- A round cover for the place where a camera pedestal passes through an outdoor robot's plastic roof. It sheds rain over the roof's screws.
- Datum: top face of the pedestal's tube, mm. The tube is 120 outside and 70 inside, and cables come up through it.
- The cover is clamped between this face and a foot of about the same size. Four M8 bolts, on a 95 circle at 45 degrees, and two 6 mm pins, on the same circle at 0 and 180, pass through it. The camera head's weight, up to 19 kg, presses on it.
- A soft ring lies on the roof between radius 121 and 130, its top 22 below the datum. It must be pressed down by 2 all round.
- The roof's screw heads reach radius 103, 28 below the datum.
- 150 a year.

This is a shallow round dish, 150 times a year. Spinning 3003-H14 sheet over a mandrel makes it in one piece, with no seam for rain, and needs only that mandrel.

The flat middle has a 70 bore like the tube's, and holes of 9 and 6.6 that clear the bolts and pins. The pins locate foot and tube, not the cover. Two millimetres of sheet lie in the clamped joint, where the bolts press far harder than the head's 19 kg. At about 12 kN each they put 48 kN on the tube's end face, which is 7,100 mm² without the holes. That is 7 MPa, and the sheet yields at about 145, so it bears even several times as much close to the bolts.

The skirt's outer edge drops 26 from the upper face, which is 24 below the tube's end. That presses the soft ring by 2. The sheet's end is square to the leaning skirt, so its inner edge goes 0.4 deeper. The rim is 258 across, so it lands on the ring, 1 mm inside its outer edge. The skirt leans out by 5 and its bend has an inside radius of 14, which the metal follows without thinning much and which leaves the screw heads clear.

The model, in CadQuery:

```python
"""Pedestal cap. Drawn as it is spun, open side up; on the robot it is turned over. z = 0 is its upper face, 2 above the datum."""

import math
import cadquery as cq


def circle(d, count, start=0, x=0, y=0):
    return [(x + d / 2 * math.cos(a), y + d / 2 * math.sin(a)) for a in (math.radians(start + 360 * k / count) for k in range(count))]


CLEAR = {2.5: 2.9, 3: 3.4, 4: 4.5, 5: 5.5, 6: 6.6, 8: 9.0}
CAP_T = 2
CAP_R = 129
CAP_H = 26
CAP_LEAN = 5
CAP_BEND = 14
RISER_BORE = 70
FOOT_BOLTS = circle(95, 4, 45)
RISER_DOWELS = circle(95, 2)

# The bend's two arcs share a centre; angles are measured up from the flat.
angle = math.atan2(CAP_H, CAP_LEAN)
outer_r = CAP_BEND + CAP_T
bend_x = CAP_R - CAP_LEAN - outer_r * math.tan(angle / 2)


def on_bend(r, a):
    return (bend_x + r * math.sin(a), outer_r - r * math.cos(a))


cap = (
    cq.Workplane("XZ")
    .moveTo(RISER_BORE / 2, 0)
    .lineTo(*on_bend(outer_r, 0))
    .threePointArc(on_bend(outer_r, angle / 2), on_bend(outer_r, angle))
    .lineTo(CAP_R, CAP_H)
    .lineTo(CAP_R - CAP_T * math.sin(angle), CAP_H + CAP_T * math.cos(angle))
    .lineTo(*on_bend(CAP_BEND, angle))
    .threePointArc(on_bend(CAP_BEND, angle / 2), on_bend(CAP_BEND, 0))
    .lineTo(RISER_BORE / 2, CAP_T)
    .close()
    .revolve(360, (0, 0), (0, 1))
)

result = (
    cap.copyWorkplane(cq.Workplane("XY", origin=(0, 0, CAP_T)))
    .pushPoints(FOOT_BOLTS)
    .hole(CLEAR[8], CAP_T)
    .pushPoints(RISER_DOWELS)
    .hole(CLEAR[6], CAP_T)
)
```
